A soft air-driven arm worn at the waist can swing back against the wearer's left hip, so the belt needs a cushion on its outside there. Measure from the vertical crease at the belt's front left: the belt runs flat for 88 mm, turns 68° round the hip at a 50 mm inside radius, runs straight for 38 mm, and then turns round the back at an 80 mm inside radius. Over the flat part its upper edge falls from 113 to 87 mm above the front's lower edge, and from 20 mm on its lower edge falls from 0 to -19. The cushion covers the first 192 mm over the belt's whole height and may stand out up to 40 mm. It is filled to 10 kPa through a check valve with a 4 mm stem, reached from behind the hip. We need 20 a year, wiped clean between users.

The cushion has to follow a belt that turns and narrows, and at 10 kPa it carries almost nothing. Two plies of 0.3 mm TPU-coated nylon, sealed together flat and welded to the belt by their margins, are enough, and no mould is needed.

It stands out most, about 26 mm, 72 mm from the crease, just before the hip's turn. From there its cloth thins to about 1 mm at both ends, so the front end forms no step that could catch the arm. At the far end, behind the hip, the filling neck stands about 6 mm off the belt. The valve in it, 6.5 mm thick and 14 mm long, runs straight on where the belt turns away, so its tip stands about 10 mm off, and an arm that comes forward from there could still catch on them. A flap of the same cloth must be added to cover both: welded to the belt behind the valve, laid forward over valve and neck, and held down on the cushion by glued hook and loop tape, so that it lifts for filling.

The upper seam is gathered in puckers 12 mm apart, over a band 16 mm high. The gathers take in length along the edge and leave more cloth in the middle, which lets it bulge.

Near the far end the chamber is only a few millimetres deep. The filling neck is therefore 40 mm long and runs in to where there is room for air. Its mouth stands 3 mm clear of the end, behind the hip, where the valve is glued in.

The model, in CadQuery:

```python
"""Belt swell.

The origin lies on the belt's outer face where the hip's turn ends, 148 mm along the belt from the crease, and level
with the front's lower edge. From there x runs on backward, y up and z outward.
"""

import math
import cadquery as cq

CLOTH = 0.3
GLUE = 0.05
BELT = 1  # two plies of coated 500 denier nylon, 700 g/m2 together
BELT_AT = (-143, -98.5, 340)  # the front panel's lower corner at the right hip
BELT_HEIGHT, BELT_FRONT, BELT_FACET, BELT_KINK = 113, 165, 88, 22
BELT_DROP, BELT_RISE, BELT_STEP = 26, 19, 70  # the upper edge falls toward the left hip; the lower edge is higher at the right, as far as BELT_STEP
BELT_RADII = (35, 12, 50, 80)  # right hip, kink, left front, left back
BELT_DEPTH = 195
BELT_BACK = 200
BELT_FLAP = 8
SWELL_LENGTH, SWELL_DEPTHS = 192, (0, 5, 20, 25, 21, 12, 7, 6, 0)  # how far the outer ply stands out, at even steps from the crease round the hip
SWELL_SHAPE = ((0, 0), (0.15, 0.5), (0.35, 0.9), (0.55, 1), (0.75, 0.7), (0.9, 0.25))  # shares of its height under the seam, and of its depth
SWELL_SEAM, SWELL_EDGE, PUCKER, PUCKER_PITCH = 16, 1.2, 2.5, 12  # its upper seam is gathered
SWELL_SPOUT, SWELL_SPOUT_AT = 40, (3, 25, 4)  # it is filled at its end behind the hip
CLOSURE = 1.2
TUBE = 4


def shift(x, y=0, z=0):
    return cq.Location((x, y, z))


def turn_y(angle):
    return cq.Location((0, 0, 0), (0, 1, 0), angle)


def neutral(radius, thick):
    """Where in a bent sheet the length is kept."""
    return 0.38 if radius <= thick else 0.43 if radius <= 3 * thick else 0.5


def straights(run, thick, base=0):
    """A run is length, (angle, inside radius), length and so on. For each straight: its start and end in the flat,
    and its frame once folded. The straight numbered base stays flat and starts at x = 0."""
    x, frame, spans = 0, cq.Location(), []
    for length, bend in zip(run[::2], [*run[1::2], None]):
        spans.append((x, x + length, frame))
        if bend:
            angle, radius = bend
            centre = shift(0, 0, thick + radius if angle > 0 else -radius)
            frame = frame * shift(length) * centre * turn_y(-angle) * centre.inverse
            x += length + math.radians(abs(angle)) * (radius + neutral(radius, thick) * thick)
    zero, _, first = spans[base]
    return [(start - zero, end - zero, first.inverse * frame) for start, end, frame in spans]


def between(table, x):
    """The value at x, on straight lines through a table's pairs."""
    (x0, y0), (x1, y1) = next((pair for pair in zip(table, table[1:]) if x <= pair[1][0]), table[-2:])
    return y0 + (y1 - y0) * (x - x0) / (x1 - x0)


def eased(table, steps=2):
    """So many rows for each step of a table, on curves that pass through its numbers and never overshoot them."""
    rates = [[b - a for a, b in zip(*pair)] for pair in zip(table, table[1:])]
    slopes = [rates[0], *([2 * p * q / (p + q) if p * q > 0 else 0 for p, q in zip(*pair)] for pair in zip(rates, rates[1:])), rates[-1]]
    return [*([a + t * t * (3 - 2 * t) * rate + t * (1 - t) * ((1 - t) * p - t * q) for a, rate, p, q in zip(*step)]
              for step in zip(table, rates, slopes, slopes[1:]) for t in (k / steps for k in range(steps))), table[-1]]


def spout(mouth, length, inset):
    """A filling neck that opens at mouth, toward its z."""
    return cq.Workplane(cq.Plane(mouth)).circle((TUBE + GLUE) / 2 + CLOTH - inset).extrude(-length)


ALONG = turn_y(90) * cq.Location((0, 0, 0), (0, 0, 1), 90)  # turns a section's x up, its y outward and its z along the belt
FRONT = cq.Location(BELT_AT, (1, 0, 0), 90)  # the belt's inner face: x along it, y up, z outward


def belt_run():
    """From the inner end at the back, round the right hip, the front, the left hip and the back again, to the outer end at the right hip."""
    hip, kink, left, back = BELT_RADII
    run = (BELT_BACK, (-90, hip), BELT_DEPTH - 2 * hip, (-90, hip), BELT_FRONT, (-BELT_KINK, kink), BELT_FACET, (BELT_KINK - 90, left))
    side_x, _, side_z = straights((*run, 0), BELT, 2)[-1][2].toTuple()[0]
    over = BELT + 2 * CLOSURE
    return (*run, BELT_DEPTH + over + side_z - back, (-90, back), side_x - back, (-90, hip + over), BELT_FLAP)


BELT_RUN = belt_run()
BELT_PANELS = straights(BELT_RUN, BELT, 2)
HIP_SIDE = FRONT * BELT_PANELS[4][2] * shift(0, 0, BELT)
BELT_START, BELT_END = BELT_PANELS[0][0], BELT_PANELS[-1][1]
FALL_FROM, FALL_TO, _ = BELT_PANELS[3]
BELT_LOW = BELT_HEIGHT - BELT_DROP
UPPER_EDGE = ((BELT_START, BELT_LOW), (BELT_PANELS[0][1], BELT_HEIGHT), (FALL_FROM, BELT_HEIGHT), (FALL_TO, BELT_LOW), (BELT_END, BELT_LOW))
LOWER_EDGE = ((BELT_STEP, 0), (FALL_FROM + 20, 0), (FALL_TO, -BELT_RISE), (BELT_END, -BELT_RISE))


def on_belt(x):
    """The belt's outer face, x along its flat pattern, as seen from its left side."""
    k = max(n for n, (start, _, _) in enumerate(BELT_PANELS) if start <= x)
    (start, end, frame), (angle, radius) = BELT_PANELS[k], BELT_RUN[2 * k + 1]
    turn = angle * max(x - end, 0) / (BELT_PANELS[k + 1][0] - end)
    return HIP_SIDE.inverse * FRONT * frame * shift(min(x, end) - start, 0, -radius) * turn_y(-turn) * shift(0, 0, radius + BELT)


def swell_rows():
    """Across the outer ply, from its lower seam to its gathered upper one, as (height, depth)."""
    rows = []
    for k, (depth,) in enumerate(eased([[depth] for depth in SWELL_DEPTHS], 2 * SWELL_LENGTH // PUCKER_PITCH // (len(SWELL_DEPTHS) - 1))):
        x, pucker = FALL_FROM + k * PUCKER_PITCH / 2, PUCKER * (k % 2)
        low, top = between(LOWER_EDGE, x), between(UPPER_EDGE, x)
        face = [(low + up * (top - SWELL_SEAM - low), out * depth) for up, out in SWELL_SHAPE]
        face += [(top - SWELL_SEAM * (1 - share), pucker * (1 + 2 * share) / 3) for share in (0, 0.5, 1)]
        rows.append((on_belt(x) * ALONG, [(up, out + SWELL_EDGE) for up, out in face]))
    return rows


SWELL_ROWS = swell_rows()
SWELL_MOUTH = cq.Location((on_belt(FALL_FROM + SWELL_LENGTH) * cq.Location(SWELL_SPOUT_AT)).toTuple()[0], (0, 1, 0), 90)


def belt_swell(inset):
    """The belt's inflated length, over its whole height from the crease round the left hip."""
    sections = []
    for k, (place, face) in enumerate(SWELL_ROWS):
        low, top = face[0][0], face[-1][0]
        points = [(min(max(up, low + inset), top - inset), out - inset) for up, out in face]
        plane = cq.Plane(place * shift(0, 0, inset * ((k == 0) - (k == len(SWELL_ROWS) - 1))))
        sections.append(
            cq.Workplane(plane)
            .spline(points, parameters=list(range(len(points))))
            .lineTo(top - inset, inset)
            .lineTo(low + inset, inset)
            .close()
            .val()
        )
    body = cq.Workplane(obj=cq.Solid.makeLoft(sections[:3]))
    for k in range(2, len(sections) - 1, 2):
        body = body.union(cq.Workplane(obj=cq.Solid.makeLoft(sections[k:k + 3])), clean=False)
    return body.union(spout(SWELL_MOUTH, SWELL_SPOUT, inset), clean=False)


result = belt_swell(0).cut(belt_swell(CLOTH), clean=False)
```
